This rod lifts the left ear of a toy puppy. Origin: the head's middle plane on the rod's axis; x out to the left, y up, z back, in mm.

- Cam: an upright shaft at z 14.5 carries an eccentric, 14 across, whose centre circles the shaft at 4. It spans y -3.4 to -0.5 under a flange 24.4 across. Screw heads lie below y -3.3.
- Guide: a square hole from x 31 to 48, 3.8 wide, opening to 4.2 outside.
- Ear: with the ear down, its pad meets the rod at x 50.3. Pushing it 8 further out lifts the ear.
- Spring: 4 across, with hooked ends, at y 6.7 and z 14.5. With ears down it is 46 long and pulls 1.6 N. Its far end is at x 23, on the right ear's rod, which the same cam moves as this one's mirror image.
- Skull: a rib at x -17, 1.8 thick, with a slot from y -3.25 to -0.75, open to the front, between z 17.2 and 20.3.

A hand that presses a raised ear down must not load the gears. Yearly need: 100,000.

The last demand settles the principle: the spring pushes the rod out, and the cam only draws it in. The rod therefore reaches round the far side of the eccentric, and its heel lies against it there. Pressing the ear lifts the heel off and stretches the spring; the gears feel nothing of the hand but the spring's pull on the other ear's rod. With one ear pressed fully down the spring is 38 mm long if both were fully raised, and up to 46 mm if they were barely raised, so it pulls no more than the 1.6 N it has whenever both ears are down. The eccentric's 4 mm throw gives the 8 mm of travel.

Acetal slides well in the guide and on the cam, and one moulding joins all the functions. The outer part is a 3.6 mm square bar, so the guide keeps it from turning. Its rounded end can roll and slide on the ear's pad.

Inside, the bar becomes a flat arm, 2.2 mm thick, that fits between flange and screw heads. The arm's front part passes the eccentric with 0.3 mm to spare at its closest. The tail is long enough to stay in the skull's slot over the whole travel, which holds the heel level against the spring's offset pull.

A post stands up from the tail at x -23. A barb that overhangs its neck by 0.85 mm keeps the spring's hook on it.

The model, in CadQuery:

```python
"""Left push rod, as it lies with the ear down. X runs to the right here, from the eccentric's centre: the brief's x is -4 - X. Y and Z are the brief's."""

import cadquery as cq

EAR_OUT = 44.8
DRAFT = 1
PLAY = 0.1
HEAD_CRANK = 14.5
EAR_PAD = 5.5
ROD, ROD_ARM_T, ROD_GUIDE, CAM_R = 3.6, 2.2, 31, 7  # the guide begins this far from the middle
ROD_ARMS = {1: -3.1, -1: 1.9}
ROD_FORK = 17
EAR_SPRING, EAR_SPRING_LEVEL, SPRING_POST = (46, 4, 0.35), 6.7, (1.6, 0.7)  # length, diameter, wire; over the rods; a post's neck and barb
RIB = 1.8
CRANK_THROW = 4

HEEL_BACK = HEAD_CRANK + CRANK_THROW + 1.5
hand = 1

tip, post, (neck, barb) = EAR_OUT + EAR_PAD + CRANK_THROW, EAR_SPRING[0] / 2 - CRANK_THROW, SPRING_POST
foot, bend, heel, end = ROD_ARMS[hand], CRANK_THROW + 1 - ROD_GUIDE, CAM_R + 3, ROD_FORK + CRANK_THROW + RIB
edge = HEAD_CRANK - CRANK_THROW - CAM_R - 0.3
plan = [(bend, ROD / 2), (bend, -ROD / 2), (heel, -ROD / 2), (post + neck, HEAD_CRANK - 2.5), (post + neck, HEAD_CRANK + 1.5), (end, HEAD_CRANK + 2.5), (end, HEEL_BACK), (CAM_R, HEEL_BACK), (CAM_R, edge), (bend + 6, edge), (bend + 4, ROD / 2)]


def block(x0, x1, half, y0, y1, draft):
    return (
        cq.Workplane("ZX", origin=(0, y0, 0))
        .center(HEAD_CRANK, (x0 + x1) / 2)
        .rect(2 * half, x1 - x0)
        .extrude(y1 - y0, taper=draft)
    )


arm = cq.Workplane("XZ", origin=(0, foot, 0)).polyline(plan).close().extrude(-ROD_ARM_T)
rod = cq.Workplane("XY", origin=(ROD / 2 - tip, 0, 0)).box(tip + bend + 4 - ROD / 2, ROD, ROD, centered=(False, True, True))
nose = cq.Workplane("YZ", origin=(ROD / 2 - tip, 0, 0)).sphere(ROD / 2 - 0.02)

push = (
    arm.union(rod)
    .union(nose)
    .union(block(post - 1.2, post + neck, 2.2, foot + ROD_ARM_T, EAR_SPRING_LEVEL - EAR_SPRING[1] / 2 - 0.2, DRAFT))
    .union(block(post, post + neck, 2, foot + ROD_ARM_T, EAR_SPRING_LEVEL - 0.4, DRAFT))
    .union(block(post + 1.5 * PLAY, post + neck - 1.5 * PLAY, neck / 2, EAR_SPRING_LEVEL - 0.4, EAR_SPRING_LEVEL + 0.5, 0))
    .union(block(post + 1.5 * PLAY, post + neck + barb, neck / 2, EAR_SPRING_LEVEL + 0.5, EAR_SPRING_LEVEL + 1.5, 0))
)

result = push
```
